- Front ring of a robot's last joint: clamps the gear's outer ring to the wrist, holds a shaft seal and shields it.
- Datum: joint axis; z = 0 at the gear's rear flange face, z toward the tool.
- Gear: outer ring Ø70 mm, front face at z = 15.5.
- Twelve M3 cap screws on Ø64 mm pass through ring and gear, each tightened to 3.1 kN.
- Seal 50 × 58 × 4 mm, running on a Ø50 disc whose front face is at z = 20. Turning screw heads stand 1.65 mm proud of that face.
- Tool flange Ø40 mm, from z = 22 to 30, turning at up to 420°/s. The ring must stay behind z = 28.
- Dust and chips from the tool side.
- One per arm, 400 a year.

Seal seat and gear face must be true to each other, so this is a turned ring, cut from the gear side first. It is Ø70 mm, like the gear, and 8.5 mm long, ending at z = 24.

The Ø58 seat is 4.5 mm deep and ends in a shoulder that stops the seal. In front of it a 1.5 mm lip closes in to Ø41 mm, leaving 0.5 mm round the tool flange, so chips do not reach the seal directly. The lip starts at z = 22.5, 0.85 mm clear of the turning screw heads.

The clamp screws' heads sink 3 mm, with 5.5 mm of metal under them. Their Ø6.5 counterbores reach 0.25 mm past the Ø70 rim, and alone would open it in twelve slots about 2.6 mm wide with knife-thin edges of about 22°. Breaking those by 0.2 mm would leave them only 0.08 mm thick, so a 6 mm cutter runs each counterbore out through the rim, and the slots' edges are nearly square. The heads still bear all round. Each presses with 3,100 N on about 14.7 mm², or 211 MPa. 6061-T6 yields at about 275 MPa, so it bears that without washers. A Ø3 reamed hole in the face serves for setting the joint's zero.

CAD program (build123d, mm):

```python
"""Nose ring."""

import math
from typing import NamedTuple
from build123d import *

LEAD_IN = 0.5
X, Y, Z = Vector(1, 0, 0), Vector(0, 1, 0), Vector(0, 0, 1)
AIR_THREAD = 9.728  # G1/8
PITCH = {3: 0.5, 4: 0.7, 5: 0.8, 6: 1, 8: 1.25, 10: 1.5, 12: 1, AIR_THREAD: 0.907}  # M12 is fine
CLEAR = {3: 3.4, 4: 4.5, 5: 5.5, 6: 6.6, 10: 11}


class Gear(NamedTuple):
    """Hat-type strain wave unit along z, the flexspline's brim on z = 0."""

    size: int
    ratio: int
    outer_d: float
    outer_pcd: float
    outer_length: float
    inner_d: float
    inner_pcd: float
    length: float
    cup_d: float
    screw: int
    screws: int
    shaft_d: float
    grams: int
    hollow: float = 0  # bore of a hollow input shaft
    lid: float = 0  # thickness of a closed output end
    shaft_end: float = 0  # where a motor's shaft bottoms in the wave generator
    hub: float = 0  # the ground hub of such a wave generator, on which the lip seal runs
    outputs: int = 12  # tapped holes in the output face
    series: str = "standard"


GEAR_6 = Gear(14, 80, 70, 64, 15.5, 49, 43, 17.5, 35, 3, 12, 8, 330, shaft_end=12, hub=15, outputs=8, series="short")
ZERO_PIN = 3  # at each axis's zero two reamed holes line up: for a pin on J1, J2, J3 and J5, for a gauge with two pins on J4 and J6


def spun(profile, at=(0, 0, 0), way=Z):
    """An outline of (radius, height) turned about an axis."""
    face = Face(Wire.make_polygon([(r, 0, z) for r, z in profile]))
    return Plane(Vector(at), z_dir=way) * Solid.revolve(face, 360, Axis.Z)


def frame(origin, z, x):
    return Plane(Vector(origin), x_dir=x, z_dir=z).location


def polar(radius, degrees, z=0):
    return Vector(radius * math.cos(math.radians(degrees)), radius * math.sin(math.radians(degrees)), z)


def circle_of(pcd, count, z=0, place=Location()):
    """Points on a bolt circle, the first half a step from x."""
    return [(place * Pos(polar(pcd / 2, (k + 0.5) * 360 / count, z))).position for k in range(count)]


class Holes(NamedTuple):
    """Like holes from the points `at` along `way`. kind: drill, tap, ream, sink (countersunk), spot (flat floor at `at`) or bore."""

    kind: str
    at: list
    way: Vector
    d: float
    depth: float
    through: bool = True

    @property
    def pilot(self):
        return round(self.d - PITCH[self.d], 1) if self.kind == "tap" else round(self.d - 0.2, 1) if self.kind == "ream" else self.d

    @property
    def drilled(self):
        """Depth of the drill's full diameter."""
        return self.depth + (0.5 if self.through else 2 * PITCH[self.d] if self.kind == "tap" else 1 if self.kind == "ream" else 0)

    def solids(self):
        r, core = self.d / 2, self.pilot / 2
        if self.kind == "spot":
            profile = [(r, -self.depth), (r, 0)]
        elif self.kind == "bore":
            profile = [(r + LEAD_IN, 0), (r, LEAD_IN), (r, self.depth)]
        elif self.kind == "sink":
            head = 1.12 * math.floor(self.d)  # ISO 10642
            profile = [(head, 0), (r, head - r), (r, self.drilled)]
        elif self.through:
            profile = [(r, -0.5), (r, self.drilled)]
        else:
            step = [(r, self.depth), (core, self.depth)] if core < r else []
            profile = [(r, -0.5), *step, (core, self.drilled)]
        point = 0 if self.through else 0.6 * core
        return [spun([(0, profile[0][1]), *profile, (0, profile[-1][1] + point)], p, self.way) for p in self.at]


def cut(features):
    """Takes a table of holes out of the part that is being built."""
    for kinds in (("bore", "spot"), ("drill", "tap", "ream", "sink")):
        tools = [solid for holes in features.values() if holes.kind in kinds for solid in holes.solids()]
        if tools:
            add(tools, mode=Mode.SUBTRACT)


NOSE_X = 47
J6_FLANGE = 3
NOSE_RING_END = 74
J6_ZERO = GEAR_6.outer_pcd / 2
J6_GEAR = frame(X * (NOSE_X + J6_FLANGE), X, Y)
SEAL_NOSE = (50, 58, 4)
TOOL_D = 40
NOSE_FACE = NOSE_RING_END - J6_GEAR.position.X
DISC_RIM = GEAR_6.length + 2.5


def step_out(r, z, way):
    """The two corners of a chamfer on a shaft of radius r that ends at z; way points along the shaft."""
    return [(r - LEAD_IN, z), (r, z + way * LEAD_IN)][::way]


def step_in(r, z, way):
    """The same at the mouth of a bore."""
    return [(r, z + way * LEAD_IN), (r + LEAD_IN, z)][::way]


def ring_spots(gear, z=0):
    return circle_of(gear.outer_pcd, gear.screws, z)


NOSE_RING_PROFILE = [
    *step_in(SEAL_NOSE[1] / 2, GEAR_6.outer_length, 1), *step_out(GEAR_6.outer_d / 2, GEAR_6.outer_length, 1), (GEAR_6.outer_d / 2, NOSE_FACE - 1), (GEAR_6.outer_d / 2 - 1, NOSE_FACE),
    (TOOL_D / 2 + 0.5, NOSE_FACE), (TOOL_D / 2 + 0.5, NOSE_FACE - 1.5), (SEAL_NOSE[0] / 2 + 1, NOSE_FACE - 1.5), (SEAL_NOSE[0] / 2 + 1, DISC_RIM), (SEAL_NOSE[1] / 2, DISC_RIM),
]  # fmt: skip
NOSE_RING_HOLES = {
    "screws": Holes("drill", ring_spots(GEAR_6, NOSE_FACE), -Z, CLEAR[3], NOSE_FACE - GEAR_6.outer_length),
    "screw heads": Holes("spot", ring_spots(GEAR_6, NOSE_FACE - 3), -Z, 6.5, 3),
    "zero pin": Holes("ream", [(J6_ZERO, 0, NOSE_FACE)], -Z, ZERO_PIN, 4, False),  # in line with the flange's pin hole
}
RUN_OUT = 6  # width of the slots from the screw heads' counterbores out through the rim, where these alone would leave knife-thin edges
profile = NOSE_RING_PROFILE
holes = NOSE_RING_HOLES

with BuildPart() as piece:
    with BuildSketch(Plane.XZ):
        Polygon(*profile, align=None)
    revolve(axis=Axis.Z)
    add([frame(p, Z, Vector(p.X, p.Y, 0)) * Solid.make_box(5, RUN_OUT, 4, Plane((0, -RUN_OUT / 2, 0))) for p in holes["screw heads"].at], mode=Mode.SUBTRACT)
    cut(holes or {})

result = piece.part
```
